- In a small motor, the shaft is pressed through two ball bearings that already sit in their housing. This part must carry the pressing force from the upper inner ring to the lower one, which stands on a hollow anvil during pressing, so that none passes through the balls.
- Inner rings: 8 mm bore, 10.6 mm outside, with facing sides 8.0 mm apart. They turn at up to 5,500 rpm.
- Outer rings and housing stand still. The housing's bore between the bearings is 14 mm, in aluminium 6061.
- The shaft is 8.005 mm, with a 0.4 mm chamfer at its leading end. It arrives after this part is in place, and nothing else holds the part central until then.
- Pressing force: up to 1.6 kN, estimated.
- The motor warms in use, and the distance between the rings must stay true.
- 900 a year.

The part has to touch only the inner rings, yet lie central in a much wider bore before the shaft comes. One plain tube can't do both, so I give it a body and two noses.

The body is 13.4 mm across, which keeps it within 0.3 mm of the axis in the 14 mm bore. The shaft's chamfer and a 0.3 mm chamfer in the spacer's 8.1 mm bore take up that error. The noses are 10.4 mm across, just inside the rings' 10.6 mm, and 1 mm long, so the body stays 1 mm clear of the outer rings.

The noses' faces have 25.5 mm² after the chamfer: 1,600 / 25.5 = 63 MPa, easy for 6061-T6. The housing is of the same alloy, so both grow alike when warm. It is turned, then tumbled. The length is 8.0 mm, and each spacer is picked to match its housing's shoulder within 0.02 mm.

The model, in build123d:

```python
"""Bearing spacer. Backs the upper inner ring while the shaft is pressed in. Its noses touch the inner rings only."""

from build123d import *

UP = (Align.CENTER, Align.CENTER, Align.MIN)
STATOR_Z = 19.5
STACK = 15
STATOR_TOP = STATOR_Z + STACK
BEARING_BORE = 8
BEARING_RACE = 10.6
BEARING_W = 5
BEARING_Z = (16.5, STATOR_TOP - BEARING_W)
SLEEVE_D, SLEEVE_BORE, SLEEVE_NOSE, SLEEVE_LEAD = 13.4, BEARING_BORE + 0.1, 1, 0.3  # spacer between the inner rings; the housing's bore centres it until the shaft is in
SLEEVE_Z = BEARING_Z[0] + BEARING_W
SLEEVE_L = BEARING_Z[1] - SLEEVE_Z  # picked to match the housing's shoulder within 0.02
HUB_NOSE = BEARING_RACE - 0.2

with BuildPart() as part:
    Cylinder(HUB_NOSE / 2, SLEEVE_L, align=UP)
    with Locations((0, 0, SLEEVE_NOSE)):
        Cylinder(SLEEVE_D / 2, SLEEVE_L - 2 * SLEEVE_NOSE, align=UP)
    Hole(SLEEVE_BORE / 2)
    chamfer(part.edges().filter_by(GeomType.CIRCLE).group_by(SortBy.RADIUS)[0], SLEEVE_LEAD)

result = part.part
```
